On a short circuit, a 20 A breaker pole is tripped by a solenoid that carries the pole's whole current and should start to pull at about 150 A. Its steel plunger is 4 mm thick, waits 3.5 mm from the core and is held back by 0.29 N. Measured from the solenoid's axis and the front face of its yoke, the coil surrounds a 5.9 mm tube, between yoke plates at 1.2 and 16.2 mm behind and beside a yoke wall 5.8 mm from the axis, and it joins two copper strips 11 mm wide: one 10.7 mm below the axis, open from above as far as 11.5 mm behind, the other 7 mm below and starting there; 8,000 are needed a year.

The number of turns follows from the pull. At 150 A, 4.5 turns give 675 ampere-turns, and across the 3.5 mm gap 4π × 10⁻⁷ × 675² × 12.6 / (2 × 3.5²) = 0.29 N, just what holds the plunger. This leaves out the other gaps in the iron, so it is to be tested. With 3.5 turns the same pull would take 193 A.

Bare copper wire of 2.2 mm carries 20 / 3.8 = 5.3 A/mm² and is stiff enough to keep its shape without a bobbin. It is wound to 6 mm inside at 2.5 mm pitch, so the turns stay 0.3 mm apart, and each straight leg passes the turn beside it at 0.15 mm. As drawn nothing touches and the wire needs no enamel, but the gaps at the legs are to be checked after winding. The coil clears the yoke's wall by 0.6 mm and its plates by over 0.7 mm.

The odd half turn lets both ends leave straight down, on opposite sides of the tube. The legs, 10.7 and 7 mm long from the axis, stand on their strips ready for welding.

CAD program (FreeCAD, mm):

```python
"""Trip coil. Its ends stand on the fixed contact's strip, 10.7 below the solenoid's axis, and on the lower terminal's strip, 7 below it. y is up; z runs back along the axis from the first leg, which lies 3.1 behind the yoke's front face. It pulls from about 150 A."""

import FreeCAD as App
import Part
from FreeCAD import Vector

pole_plate_z = 25
pole_plate_t = 1.5
pole_plate_top = pole_plate_z + pole_plate_t
band_t = 1.2
solenoid_at = (-2, 33.5)
former_d = 6
coil_wire = 2.2
coil_turns = 4.5
coil_pitch = 2.5
coil_r = (former_d + coil_wire) / 2
pole_contact_y = solenoid_at[0] + band_t
chute_y = -23

pole_contact_line = [(chute_y, 21.6), (pole_contact_y, 21.6), (pole_contact_y, 31)]
coil_legs = solenoid_at[1] - pole_contact_line[0][1] - band_t, solenoid_at[1] - pole_plate_top

rise = coil_turns * coil_pitch
path = Part.Wire(Part.makeHelix(coil_pitch, rise, coil_r).Edges)
section = Part.Wire(Part.makeCircle(coil_wire / 2, Vector(coil_r, 0, 0), Vector(0, -1, 0)))
part = path.makePipeShell([section], True, True)
for (x, z), leg in zip(((coil_r, 0), (-coil_r, rise)), coil_legs):
    part = part.fuse(Part.makeCylinder(coil_wire / 2, leg, Vector(x, 0, z), Vector(0, -1, 0)))

result = part.removeSplitter()
Part.show(result)
```
